Holds a shallow bath of disinfectant that is turned to mist. Sizes in mm; datum is the tray's rim plane under the mist outlet's axis, x to the rear.

- Hangs under a steel plate with nine M4 holes: (−32, 48 and 128, ±88), (−132, ±68), (148, 0). Foam seals between them; 6 mm sleeves pass through at the screws.
- Disc block 104 × 72 × 32 on the floor at (−48, 14), held by two M4 screws from below, 70 apart. It needs 32 of liquid above it and over 80 of free height above that.
- Faulty filling can raise the liquid by another 28.
- An 80 mm fan blows in from below at (86, 0), screws 71.5 apart. It must stay dry, also when the robot backs down a 1:12 ramp and stops at 1.0 m/s².
- A welded service neck, hole 105 and flange 116, goes in the front wall and must pass the disc block.
- Two M10 fittings in the floor, an M12 cable gland above the liquid.
- Room: 200 wide.
- Hydrogen peroxide, hypochlorous acid. 300 a year.

The discs want depth and the fan wants height, so the tray has two levels. The well is 160 × 156 mm at the top and 150 mm deep: 64 mm of liquid, then 86 mm of air. Behind it lies a bay only 36 mm deep for the fan.

Slope and stop together tilt the surface by 10.5° toward the fan, which lifts it 15 mm at the well's end. The stop's share of that, 8 mm, comes suddenly and can swing to twice as much, so the lift is up to 23 mm. From the highest level, 92 mm, it reaches 115 mm; the bay's floor is at 114 mm, so a little can wash over it. The fan's opening stays clear: it stands on an 18 mm collar with its top at 132 mm, 68 mm above the working level. The fan's four screw holes lie outside the collar, so the screws need FKM sealing washers under their heads.

PP resists the agents and can be welded to the service neck. I form it from 5 mm sheet over a raised tool, to walls of about 2.5 mm. That asks for 3° of draft and rounded corners: 20 mm upright, which leaves a 116 mm flat for the neck's flange, and 6 mm at the floor. The rim is 18 mm wide for foam and screws, 192 mm across in all. Rim and fan seat are milled flat afterwards, and the holes drilled in a jig.

The part in CadQuery (millimetres):

```python
"""Tray."""

import math
import cadquery as cq

WALL = 3  # only sets how far the hole cutters reach
CLEAR = {3: 3.4, 4: 4.5, 5: 5.5, 6: 6.6}
TRAY_LIMITER_D = 6
LIMITER_PLAY = 0.5
PORT_HOLE = 10.2
TRAY_FRONT, TRAY_STEP, TRAY_REAR, TRAY_HALF, TRAY_R, TRAY_FLOOR_R = -122, 38, 138, 78, 20, 6  # inside
TRAY_DEPTH, BAY_DEPTH, TRAY_DRAFT, TRAY_WALL, TRAY_FLANGE, TRAY_SCREW_OUT = 150, 36, 3, 2.5, 18, 10
WEIR_R, WEIR_TOP_R, WEIR_H, WEIR_EDGE_R, WEIR_HOLE = 38, 36, 18, 3, 62  # a collar round the fan's opening, 68 above the liquid
HATCH_DEPTH = 78
HATCH_HOLE = 105
HATCH_FLANGE = 116
TRAY_FEED_AT = (-92, -44)
TRAY_FLOAT_AT = (-42, -46)
GLAND_X = -90
GLAND_DEPTH = 28
ATOMIZER_AT = (-48, 14)
ATOMIZER_HOLES = 70
FAN_X = 86
FAN_HOLES = 71.5
GLAND_HOLE = 12.2
FAN_SCREW_HOLE = 5
SIDES = (-1, 1)


def tan(degrees):
    return math.tan(math.radians(degrees))


def grid(dx, dy, at=(0, 0)):
    """Four points dx by dy apart: the left pair, then the right."""
    return [(at[0] + sx * dx / 2, at[1] + sy * dy / 2) for sy in SIDES for sx in SIDES]


TRAY_SCREWS = [(TRAY_FRONT + TRAY_R / 2 + k * (TRAY_REAR - TRAY_FRONT - TRAY_R) / 3, s * (TRAY_HALF + TRAY_SCREW_OUT)) for s in SIDES for k in (1, 2, 3)]
TRAY_SCREWS += [(TRAY_FRONT - TRAY_SCREW_OUT, s * (HATCH_FLANGE / 2 + TRAY_SCREW_OUT)) for s in SIDES] + [(TRAY_REAR + TRAY_SCREW_OUT, 0)]
FAN_SCREWS = grid(FAN_HOLES, FAN_HOLES, (FAN_X, 0))
ATOMIZER_SCREWS = [(ATOMIZER_AT[0] + s * ATOMIZER_HOLES / 2, ATOMIZER_AT[1]) for s in SIDES]
GLAND_AT = cq.Plane(
    origin=(GLAND_X, TRAY_HALF + TRAY_WALL - GLAND_DEPTH * tan(TRAY_DRAFT), -GLAND_DEPTH),
    xDir=(1, 0, 0),
    normal=(0, 1, -tan(TRAY_DRAFT)),
)  # on the tray
HATCH_AT = cq.Plane(
    origin=(TRAY_FRONT - TRAY_WALL + HATCH_DEPTH * tan(TRAY_DRAFT), 0, -HATCH_DEPTH),
    xDir=(0, 1, 0),
    normal=(-1, 0, -tan(TRAY_DRAFT)),
)  # on the tray


def outline(corners):
    """A sketch through corners (u, v), or (u, v, radius) where they are rounded."""
    points = [c[:2] for c in corners]
    sketch = cq.Sketch().polygon(points + points[:1])
    for u, v, *radius in corners:
        if radius:
            sketch = sketch.reset().vertices(cq.selectors.NearestToPointSelector((u, v, 0))).fillet(radius[0])
    return sketch.reset()


def turned(corners):
    """A solid of revolution about z from its half section (radius, z)."""
    return cq.Workplane("XZ").placeSketch(outline(corners)).revolve(360, (0, 0, 0), (0, 1, 0))


def plan(rear, grow, radius):
    """The tray's rounded plan from its front to rear, grown all round."""
    return (
        cq.Sketch()
        .push([((TRAY_FRONT + rear) / 2, 0)])
        .rect(rear - TRAY_FRONT + 2 * grow, 2 * (TRAY_HALF + grow))
        .reset()
        .vertices()
        .fillet(radius)
        .reset()
    )


def pins(plane, points, d, reach=2 * WALL):
    """Hole cutters, reaching to both sides of the plane."""
    return cq.Workplane(plane).pushPoints(points).circle(d / 2).extrude(reach, both=True)


def level(z):
    return cq.Plane.XY((0, 0, z))


def pocket(rear, depth, grow):
    """A drafted pocket with a rounded floor."""
    return (
        cq.Workplane("XY")
        .placeSketch(plan(rear, grow, TRAY_R + grow))
        .extrude(-depth - grow, taper=TRAY_DRAFT)
        .faces("<Z")
        .edges()
        .fillet(TRAY_FLOOR_R + grow)
    )


def tray_form(grow=0):
    """The room in the atomizing tray, a deep well and a shallow air bay with its weir; grown by the wall, its outside."""
    floor, foot_r = -BAY_DEPTH - grow, WEIR_R + WEIR_EDGE_R
    weir = turned([(0, floor - 1), (foot_r, floor - 1), (foot_r, floor), (WEIR_R - grow, floor, WEIR_EDGE_R / 2 + grow),
                   (WEIR_TOP_R - grow, floor + WEIR_H, WEIR_EDGE_R - grow), (0, floor + WEIR_H)])
    return (
        pocket(TRAY_STEP, TRAY_DEPTH, grow)
        .union(pocket(TRAY_REAR, BAY_DEPTH, grow))
        .cut(weir.translate((FAN_X, 0, 0)))
    )


flange = (
    cq.Workplane("XY")
    .placeSketch(plan(TRAY_REAR, TRAY_FLANGE, TRAY_R + TRAY_WALL))
    .extrude(-TRAY_WALL)
    .cut(pins(level(0), TRAY_SCREWS, TRAY_LIMITER_D + LIMITER_PLAY))
)

mouth = cq.selectors.BoxSelector(
    (TRAY_FRONT - 1, -TRAY_HALF - 1, -0.1),
    (TRAY_REAR + 1, TRAY_HALF + 1, 0.1),
    boundingbox=True,
)

tray = (
    tray_form(TRAY_WALL)
    .union(flange)
    .cut(tray_form())
    .edges(mouth)
    .fillet(TRAY_WALL)
    .cut(pins(level(WEIR_H - BAY_DEPTH), [(FAN_X, 0)], WEIR_HOLE))
    .cut(pins(level(-BAY_DEPTH), FAN_SCREWS, FAN_SCREW_HOLE))
    .cut(pins(level(-TRAY_DEPTH), [TRAY_FEED_AT, TRAY_FLOAT_AT], PORT_HOLE))
    .cut(pins(level(-TRAY_DEPTH), ATOMIZER_SCREWS, CLEAR[4]))
    .cut(pins(GLAND_AT, [(0, 0)], GLAND_HOLE))
    .cut(pins(HATCH_AT, [(0, 0)], HATCH_HOLE))
)

result = tray
```
